Two thumb drives of a robot hand each need a link from a sliding nut to a crank, which makes 240 links a year. Both ends turn on hardened 2 mm pins, 7 mm apart, in slots 1.7 mm wide. Around the nut's pin the slot leaves a radius of 2.2 mm, and around the crank's pin at least 2.5 mm. The link pushes with up to 290 N and swings through less than a full turn at either end, greased, in dry rooms.

With so little room round the pins, strength has to come from the material. Hard-rolled stainless spring steel 301 comes as flat sheet, so the outline is laser-cut, and the holes are then drilled and reamed, since a laser edge is too rough to turn on a pin.

A thickness of 1.5 mm leaves 0.2 mm of play in the slot. The eyes have a radius of 2 mm, which clears the nut's slot by 0.2 mm. The holes are 2.03 mm, for a greased running fit without separate bushes.

At 290 N each pin presses on its eye with 290/(2 × 1.5) = 97 MPa. The sides stay straight from eye to eye, 4 mm wide. So short and wide a link has no tendency to buckle, and a waist would save nothing worth having.

The model, in CadQuery:

```python
"""Short link."""

import cadquery as cq

PIN = 2
RUN = 0.03
LINK_T = 1.5
EYE = 2
SHORT_LINK = 7

start = (0, 0)
end = (SHORT_LINK, 0)

result = (
    cq.Workplane("XY")
    .pushPoints([(SHORT_LINK / 2, 0)])
    .slot2D(SHORT_LINK + 2 * EYE, 2 * EYE)
    .extrude(LINK_T)
    .faces(">Z")
    .workplane(origin=(0, 0, 0))
    .pushPoints([start, end])
    .hole(PIN + RUN)
)
```
